A centrifuge rotor's cover is held down by a sliding piece inside its knob; please design that piece. The datum is the rotor's axis on the cover's top face, with x towards the user's thumb.

A fixed pin stands on the axis: neck 7.6 mm, head 11 mm, the head's underside 4.0 mm up, its top tapering back to 7.6 mm. Pressing the cover down must click it on; pushing the piece towards -x must free it.

The knob gives a channel 16.1 mm wide and 4.25 mm high with stops at x = 11 and x = -9.4, and an opening 10.6 mm wide through its wall at 19 mm radius. A spring of 4 mm diameter pushes from the -x end with 4.6 N, rising by 1.8 N a millimetre.

Seals lift the cover with up to 19 N at rest; at full speed the outer one alone gives about 55 N. It spins at 13,300 rpm and must not open. It is autoclaved at 121 °C. 4,000 a year.

PPSU survives repeated autoclaving and slides well enough for a thumb button, and moulding gives eye, ramp and button in one shot.

The body is 4 mm thick, so its top lies right under the pin's head. It is 18.2 mm long between stops 20.4 mm apart, which gives 2.2 mm of travel against a spring force of 4.6 to 8.6 N. The thumb needs more: the seals' 19 N clamps the catch between the pin's head and the cover, and with a friction coefficient of about 0.3 on both faces that adds 2 × 0.3 × 19 = 11 N. The push is then 16 N at the start and 19 N at 1.6 mm, where the catch leaves the head. Pressing the knob down at the same time takes this friction away.

The eye has a 6.1 mm radius, set 2.2 mm towards the button. At rest its edge reaches 1.6 mm under the head. Pushed fully in, the eye is centred on the pin and the head passes with 0.6 mm all round. From below, the eye opens to 7.3 mm, so the head's taper enters it and drives the catch aside when the cover is pressed on.

The button stands 3.5 mm out of the knob. It puts the centre of mass on its own side, so spinning pushes the catch further shut. Coring it from below keeps the wall even and limits the imbalance.

The model, in FreeCAD:

```python
"""Catch."""

import math

import FreeCAD as App
import Part
from FreeCAD import Vector

CATCH_T = 4
CATCH_TAIL = -7.2
CATCH_SHOULDER = 11
BUTTON_X = 22.5
CATCH_W = 15.8
PIN_D = 11
PIN_NECK = 7.6
CATCH_EYE, CATCH_LEAD = PIN_D / 2 + 0.6, 1.2
CATCH_EYE_X = CATCH_EYE - PIN_NECK / 2 - 0.1
INNER_R = 0.001  # the inner corners are all but sharp at the bottom, and the draft rounds them upwards


def turned(*profile):
    """A solid of revolution about z from (r, z) corners."""
    points = [Vector(r, 0, z) for r, z in profile]
    face = Part.Face(Part.makePolygon(points + points[:1]))
    return face.revolve(Vector(0, 0, 0), Vector(0, 0, 1), 360)


def outline(corners, inset, z):
    """A closed wire from square (x, y, radius) corners, counterclockwise, moved inwards by inset."""
    points = [Vector(x, y, z) for x, y, r in corners]
    arcs = []
    for i, p in enumerate(points):
        u = (points[i - 1] - p).normalize()
        v = (points[(i + 1) % len(points)] - p).normalize()
        radius = corners[i][2]
        centre = p + (u + v) * radius
        # outer corners tighten with the inset, inner ones open up
        radius += inset if u.cross(v).z > 0 else -inset
        arcs.append((centre - v * radius, centre - (u + v) * (radius / math.sqrt(2)), centre - u * radius))
    edges = []
    for i, (start, middle, end) in enumerate(arcs):
        edges.append(Part.Arc(start, middle, end).toShape())
        edges.append(Part.LineSegment(end, arcs[(i + 1) % len(arcs)][0]).toShape())
    return Part.Wire(edges)


def drafted(corners, height, taper):
    """A solid from z = 0 up whose walls lean inwards by taper degrees."""
    inset = height * math.tan(math.radians(taper))
    return Part.makeLoft([outline(corners, 0, 0), outline(corners, inset, height)], True, True)


catch = drafted(
    [
        (CATCH_TAIL, -CATCH_W / 2, 0.8),
        (CATCH_SHOULDER, -CATCH_W / 2, 0.8),
        (CATCH_SHOULDER, -5, INNER_R),
        (BUTTON_X, -5, 2),
        (BUTTON_X, 5, 2),
        (CATCH_SHOULDER, 5, INNER_R),
        (CATCH_SHOULDER, CATCH_W / 2, 0.8),
        (CATCH_TAIL, CATCH_W / 2, 0.8),
    ],
    CATCH_T,
    0.6,
)

# the pin's cone enters the wide side and drives the catch aside
eye = turned((0, 0), (CATCH_EYE + CATCH_LEAD, 0), (CATCH_EYE, 2.2), (CATCH_EYE, CATCH_T), (0, CATCH_T))
catch = catch.cut(eye.translated(Vector(CATCH_EYE_X, 0, 0)))

# the button is cored out from below
core_x = BUTTON_X - 1.5
core = drafted(
    [(core_x - 9.5, -3.5, 1), (core_x, -3.5, 1), (core_x, 3.5, 1), (core_x - 9.5, 3.5, 1)],
    CATCH_T - 1.4,
    1,
)
catch = catch.cut(core)

result = catch
Part.show(result)
```
